- This is the upper half of a tube clamp at a drone's arm tip; two of them carry the upper motor's plate.
- Datum: arm axis, level here.
- Arm tube: 28.575 mm outside diameter, thin-walled.
- Motor plate: its underside is 20 mm above the axis, with 3.4 mm holes 12 mm to either side of it.
- Lower clamp half: M3 threads 19 mm to either side of the axis, screws driven from above; its top stops 0.5 mm below the axis.
- A speed controller lies along each side of the tube. Its end is 16 mm from the clamp's middle, measured along the arm.
- Loads on each cap: 21 N upward from thrust, and about 1,000 N from each clamp screw.
- Made 160 times a year, for use in salt air.

Thrust pulls this half away from the tube, so the load goes through its ears into the clamp screws. I mill it from 6061 flat bar in two set-ups, then tumble and anodise it.

The block is 8 mm thick, which keeps it 12 mm clear of the controllers' ends. Its back is 31 mm wide and the 10 mm ears reach 46 mm. They are drilled 3.4 mm, clear for M3, so the screws draw on the threads in the lower half. The height is 19.5 mm: with the lower half's 0.5 mm, a 1 mm gap remains between them, and the screws grip the tube instead of closing metal on metal.

Between seat and motor plate 5.7 mm of metal remains at the thinnest. The two M3 threads for the plate stand 12 mm out, where the seat curves away and leaves depth for 7.5 mm of thread in an 8.3 mm hole.

The model, in CadQuery:

```python
"""Pod cap."""

import cadquery as cq

M3_CLEAR = 3.4
DOWEL_SEAT = 2.98
ARM_D = 28.575
CLAMP_T, CLAMP_CORNER, CLAMP_EAR, CLAMP_THREAD, CLAMP_DRILLED = 8, 2, 10, 7.5, 8.3
POD_GAP, POD_W, POD_BACK, POD_PINCH, POD_BOLT, POD_SPLIT = 40, 46, 31, 19, 12, 0.5


def clamp_half(width, back, pinch, bolt, seat_z, seat_d, split, slope, saddle, pinned):
    """Half of a tube clamp on its back, which is tapped M3 for the plate. The seat runs along x and rises by slope. A saddle's ears are tapped M3, a cap's drilled clear.
    pinned: "dowel" reams a seat for a pin under the tube, "screw" taps M3 there."""
    height = seat_z - split
    base = cq.Workplane("XY")
    bolts = base.pushPoints([(0, -bolt), (0, bolt)])
    seat = (
        cq.Workplane("YZ", origin=(0, 0, seat_z))
        .circle(seat_d / 2)
        .extrude(1.5 * CLAMP_T, both=True)
        .rotate((0, 0, seat_z), (0, 1, seat_z), -slope)
    )
    half = (
        base.box(CLAMP_T, width, height, centered=(True, True, False))
        .edges("|Z")
        .fillet(CLAMP_CORNER)
        .cut(
            base.pushPoints([(0, s * (back + width) / 2) for s in (-1, 1)])
            .rect(CLAMP_T, width)
            .extrude(height - CLAMP_EAR)
        )
        .cut(seat)
        .cut(
            base.pushPoints([(0, -pinch), (0, pinch)])
            .circle(1.5 if saddle else M3_CLEAR / 2)
            .extrude(height)
        )
        .cut(bolts.circle(1.5).extrude(CLAMP_THREAD))
        .cut(bolts.circle(1.25).extrude(CLAMP_DRILLED))
    )
    if pinned:
        half = half.cut(base.circle(DOWEL_SEAT / 2 if pinned == "dowel" else 1.5).extrude(height))
    return half


POD_CLAMP = dict(width=POD_W, back=POD_BACK, pinch=POD_PINCH, bolt=POD_BOLT, seat_z=POD_GAP / 2, seat_d=ARM_D, split=POD_SPLIT, slope=0)
POD_CAP = dict(POD_CLAMP, saddle=False, pinned=False)


result = clamp_half(**POD_CAP)
```
